This is the body of a lathe steady rest. It carries three radial fingers round a bar and stands on the bed. Dimensions run from the work axis and the flat face towards the tailstock.
- Fingers: 120 degrees apart, one straight up, each 14 x 7 mm in section. The 3 mm bolt heads behind them may not pass the face.
- Lock bolts: M8, 39 mm from the axis, tips 32.5 mm from the face. Washer (16 mm across) and nut stack 8.4 mm high.
- Bed: flat, 100 mm below the axis, with a 90 degree ridge 12 mm wide and 4 mm high, 19 mm to the rear.
- Bed bolt: M8, vertical, 32 mm from the face, its washer seated 20 mm above the bed.
- 50 mm bars pass through; 25 mm bars enter from the operator's side.
- Loads: 300 N outward on any finger, 6 kN under each nut.
- 3,000 a year, without cores.

The shape is a ring, a pedestal and a foot in one, so I cast it in iron in a sand mould. It tapers one way from the tailstock face, and the window draws without a core.

The ring is open on the operator's side, with a mouth of about 37 mm for the 25 mm bar. Its bore is 58 mm, and its 20 mm width just holds a 16.5 mm washer seat. The channels are 10 mm deep, 7 for the finger and 3 for the bolt head, and 14.1 mm wide for a sliding fit. The worst section, at a channel, sees about 23 MPa with 300 N on the top finger.

The foot is 50 mm long, which puts the bed bolt inside its middle third. The bolt's nut stands just in front of the pedestal, so the window gives the spanner's head room. The groove in the sole is 4.75 mm deep and clears the ridge's crest. The back has 2.5 mm of stock for milling, and the sole 2.5 to 3.3 mm because of its draft.

The part in build123d (millimetres):

```python
"""Frame. It lies on its back: the work axis is z, the finished tailstock face is at z = 0, the sole faces +x and the operator's side is +y."""

from math import cos, radians, sin, tan
from build123d import *

CENTRE_HEIGHT = 100
RING_D, BORE_D, RING_T = 98, 58, 23
HORN = 12.5  # from a finger's centre line to the open end of the ring
PEDESTAL_W = 57
FOOT_H, FOOT_L = 21, 50
WINDOW_H, WINDOW_W = 28, 30
DRAFT, WINDOW_DRAFT = 1, 2
CORNER_R, WINDOW_EDGE_R, EDGE_R = 3, 2, 1.5
STOCK = 2.5  # machining stock on back and sole
VEE_Y, VEE_W, VEE_ROOT = -19, 12, 2.5  # 90 degree groove for the bed's V-way, with a land of 2.5 or more outside it
VEE_DEPTH = (VEE_W - VEE_ROOT) / 2
FINGER_ANGLES = (180, 60, -60)
CHANNEL_W, CHANNEL_DEPTH = 14.1, 10
LOCK_R = 39  # work axis to lock bolt
LOCK_HOLE = 8.2
SEAT_D, SEAT_DEPTH = 16.5, 0.3  # spot face under each washer
CLAMP_Z, CLAMP_SEAT_H = 32, 20
CLAMP_HOLE = 9  # ISO 273 medium for M8
FLAT_W, RUNOUT_R = 18, 5.5  # the clamp washer's seat, one flat along the whole foot
WASHER_T = 1.6
FOOT_X = CENTRE_HEIGHT - FOOT_H
CLAMP_SEAT_X = CENTRE_HEIGHT - CLAMP_SEAT_H
SEAT_Z = RING_T - SEAT_DEPTH
ON_BASE = (Align.CENTER, Align.CENTER, Align.MIN)
FROM_LEFT = (Align.MIN, Align.CENTER)


def polar(radius, angle):
    return radius * cos(radians(angle)), radius * sin(radians(angle))


def casting():
    """The frame as it leaves the sand."""
    parting = Plane.XY.offset(-STOCK)
    top, side = FINGER_ANGLES[:2]
    sole_stock = STOCK + FOOT_L * tan(radians(DRAFT))
    with BuildPart() as iron:
        # Open ring and pedestal
        with BuildSketch(parting) as outline:
            Circle(RING_D / 2)
            Rectangle(CENTRE_HEIGHT + sole_stock, PEDESTAL_W, align=FROM_LEFT)
            Circle(BORE_D / 2, mode=Mode.SUBTRACT)
            with Locations(polar(HORN / sin(radians(top - side) / 2), (top + side) / 2)):
                Polygon((0, 0), polar(RING_D, side), polar(RING_D, top), align=None, mode=Mode.SUBTRACT)
            fillet(outline.vertices().filter_by(lambda v: v.X < FOOT_X and abs(v.Y) > 1), CORNER_R)
        extrude(amount=STOCK + RING_T, taper=DRAFT)
        # Window, closed by the foot
        with BuildSketch(parting), Locations((FOOT_X - WINDOW_H, 0)):
            RectangleRounded(WINDOW_H + FOOT_H / 2, WINDOW_W, CORNER_R, align=FROM_LEFT)
        extrude(amount=STOCK + RING_T, taper=-WINDOW_DRAFT, mode=Mode.SUBTRACT)
        fillet(iron.faces().sort_by(Axis.Z)[-1].inner_wires()[0].edges(), WINDOW_EDGE_R)
        with BuildSketch(parting), Locations((FOOT_X, 0)):
            Rectangle(FOOT_H + sole_stock, PEDESTAL_W, align=FROM_LEFT)
        extrude(amount=STOCK + FOOT_L, taper=DRAFT)
        # Blend into the foot, then round the front's edges
        front = iron.faces().filter_by(Plane.XY).sort_by(Axis.Z)[1]
        fillet(front.edges().group_by(Axis.X)[-1], CORNER_R)
        front, toe = iron.faces().filter_by(Plane.XY).sort_by(Axis.Z)[1:]
        rim = front.edges().filter_by(lambda e: abs(e.center().Y) > PEDESTAL_W / 2 - CORNER_R)
        fillet(rim + toe.edges().sort_by(Axis.X)[:3], EDGE_R)
    return iron.part


with BuildPart() as frame:
    add(casting())
    # Back and sole
    split(bisect_by=Plane.XY, keep=Keep.TOP)
    split(bisect_by=Plane.YZ.offset(CENTRE_HEIGHT), keep=Keep.BOTTOM)
    with BuildSketch(), Locations((CENTRE_HEIGHT - VEE_DEPTH / 2, VEE_Y)):
        Trapezoid(VEE_W, VEE_DEPTH, 45, rotation=90)
    extrude(amount=FOOT_L, mode=Mode.SUBTRACT)
    # Finger channels, lock bolt holes and washer seats
    with PolarLocations(LOCK_R, len(FINGER_ANGLES), FINGER_ANGLES[0]):
        Box(LOCK_R, CHANNEL_W, CHANNEL_DEPTH, align=ON_BASE, mode=Mode.SUBTRACT)
        Hole(LOCK_HOLE / 2)
        with Locations((0, 0, SEAT_Z)):
            Cylinder(SEAT_D / 2, WASHER_T, align=ON_BASE, mode=Mode.SUBTRACT)
    # Clamp washer seat and clamp bolt hole
    with BuildSketch(), Locations((CLAMP_SEAT_X - SEAT_D, 0)):
        RectangleRounded(SEAT_D, FLAT_W + 2 * RUNOUT_R, RUNOUT_R, align=FROM_LEFT)
    extrude(amount=FOOT_L, mode=Mode.SUBTRACT)
    with Locations(Plane.YZ.offset(CENTRE_HEIGHT)), Locations((0, CLAMP_Z)):
        Hole(CLAMP_HOLE / 2, FOOT_H)

result = frame.part
```
